Job: carry a small servo motor on a robot's elbow and let a fitter tension its belt.

The motor has a 60 mm square flange, a 50 mm pilot and four M5 clearance holes on a 70 mm circle at 45°. It weighs 1.3 kg. The casting offers a milled face with four M5 threads, 44 apart along the belt's line and 72 across it, centred on the motor's nominal axis, and a 52 mm opening for the pulley. Toward the driven pulley the face ends 31 mm from that axis; the other way it runs 35. Across, it runs 43 each way.

The belt pulls with up to 200 N. Its length varies, so the motor must be able to shift by a millimetre or two. Paint mist must not get in round the motor. 300 a year.

A flat plate between motor and casting gives the shift without slots in either. It is 60 by 86 and 8 mm thick, in 6061-T6 to keep the elbow light. The outline and slots are laser-cut. The 50 mm pilot bore and the four M5 threads are then milled and tapped, because the motor's position depends on them. Eight millimetres give M5 ten turns.

Four slots, 5.8 wide with 4 mm of travel, run along the belt's line at 44 by 72. Their screws only need to hold 200 / 4 = 50 N each by friction. Outward the plate can move 2 mm to tighten the belt. Inward only 1 is usable, as the milled face ends there.

The plate lies metal to metal on the casting and covers the 52 mm opening in every position, so liquid gasket can seal it without letting the belt go slack.

The part in build123d (millimetres):

```python
"""Roll motor plate."""

from collections import namedtuple
from math import radians, tan
from build123d import *

STOCK = 3  # on cast faces that are machined
LEAD_IN = 0.5
PITCH = {3: 0.5, 4: 0.7, 5: 0.8, 6: 1, 8: 1.25, 10: 1.5, 12: 1.75, 16: 2}
CLEARANCE = {3: 3.4, 4: 4.5, 5: 5.5, 6: 6.6, 8: 9, 10: 11, 16: 18}
Ring = namedtuple("Ring", "circle count size start")
O_RING_SEAT = 1.5
Servo = namedtuple("Servo", "frame length cap cap_length pilot flange screws shaft shaft_length sockets out grams")
SERVO_60 = Servo(60, 76, 58, 20, 50, 7, Ring(70, 4, 5, 45), 14, 30, [(-40, 9.5, 24), (-40, -9.5, 24)], (0, 0, 1), 1300)
MOTOR_4_PLATE = (60, 84, 8)
MOTOR_4_SCREWS = (44, 72)
CUT = Mode.SUBTRACT
Bore = namedtuple("Bore", "name places steps kind cored pitch", defaults=["drill", 0, 0])  # steps: (diameter, depth)
Flat = namedtuple("Flat", "name plane outline")
Slot = namedtuple("Slot", "name plane length width depth")  # round-ended, along the x of its plane


def ring(place, screws):
    return [place * Rot(0, 0, screws.start + 360 * k / screws.count) * Pos(screws.circle / 2, 0) for k in range(screws.count)]


def tapped(name, places, size, depth, through=False, pitch=0):
    return Bore(name, places, [(size, depth)], "tap through" if through else "tap", pitch=pitch or PITCH[size])


def seat(name, place, steps, cored=0):
    return Bore(name, [place], steps, "seat", cored)


def tap_drill(bore):
    """Diameter and full depth of the hole under a blind thread."""
    size, depth = bore.steps[-1]
    return round(size - bore.pitch, 2), depth + 2 * bore.pitch


def has_lead_in(steps, k):
    deep = steps[k][1] - (steps[k - 1][1] if k else 0) > O_RING_SEAT
    return deep and (k == 0 or steps[k - 1][0] - steps[k][0] >= 18)


def bore_outline(bore):
    points, top = [(0, 1)], 0
    for k, (d, depth) in enumerate(bore.steps):
        edge = LEAD_IN if bore.kind == "seat" and has_lead_in(bore.steps, k) else 0
        points += [(d / 2 + edge, -top if k else 1)]
        if edge:
            points += [(d / 2 + edge, 0)] * (k == 0) + [(d / 2, -top - edge)]
        points += [(d / 2, -depth)]
        top = depth
    if bore.kind == "tap":
        d, depth = tap_drill(bore)
        points += [(d / 2, -top), (d / 2, -depth)]
    point = d / 2 * tan(radians(20)) if bore.kind in ("tap", "ream") else 0
    return points + [(0, -depth - point)]


def polygon(points, radius=0):
    if sum(a[0] * b[1] - a[1] * b[0] for a, b in zip(points, points[1:] + points[:1])) < 0:
        points = points[::-1]
    with BuildSketch() as outline:
        with BuildLine():
            Polyline(*points, close=True)
        make_face()
        if radius:
            fillet(outline.vertices(), radius)
    return outline.sketch


def oblong(length, width):
    with BuildSketch() as outline:
        SlotOverall(length, width)
    return outline.sketch


def turned(profile, places=(Location(),), mode=Mode.ADD):
    """Revolves (radius, z) or (radius, z, corner radius) about the z of each place."""
    with BuildPart() as body:
        with BuildSketch(Plane.XZ) as section:
            add(polygon([point[:2] for point in profile]))
            for r, z, *corner in profile:
                if corner:
                    fillet(section.vertices().sort_by_distance((r, z, 0))[0], *corner)
        revolve(axis=Axis.Z)
    add([place * body.part for place in places], mode=mode)


def prism(outline, start, end, place=Location(), mode=Mode.ADD):
    extrude(place * Pos(0, 0, start) * outline, end - start, dir=Plane(place).z_dir, mode=mode)


def machine(*features):
    for feature in features:
        if isinstance(feature, Flat):
            prism(feature.outline, 0, 2 * STOCK, feature.plane, CUT)
        elif isinstance(feature, Slot):
            prism(oblong(feature.length, feature.width), -feature.depth, 1, feature.plane, CUT)
        else:
            turned(bore_outline(feature), feature.places, CUT)


BELT_TAKE_UP = 4  # travel in the slots that tension a belt


def motor_plate_features(servo, thick):
    top = Pos(0, 0, thick)
    return [seat("motor pilot", top, [(servo.pilot, thick)], servo.pilot - 2), tapped("motor screws", ring(top, servo.screws), servo.screws.size, thick, True)]


def roll_motor_plate_blank():
    with BuildSketch() as blank:
        RectangleRounded(MOTOR_4_PLATE[0], MOTOR_4_PLATE[1] + 2, 4)
        Circle(SERVO_60.pilot / 2 - 1, mode=CUT)
        with GridLocations(*MOTOR_4_SCREWS, 2, 2):
            SlotCenterToCenter(BELT_TAKE_UP, CLEARANCE[5] + 0.3, mode=CUT)
    return blank.sketch


with BuildPart() as plate:
    prism(roll_motor_plate_blank(), 0, MOTOR_4_PLATE[2])
    machine(*motor_plate_features(SERVO_60, MOTOR_4_PLATE[2]))

result = plate.part
```
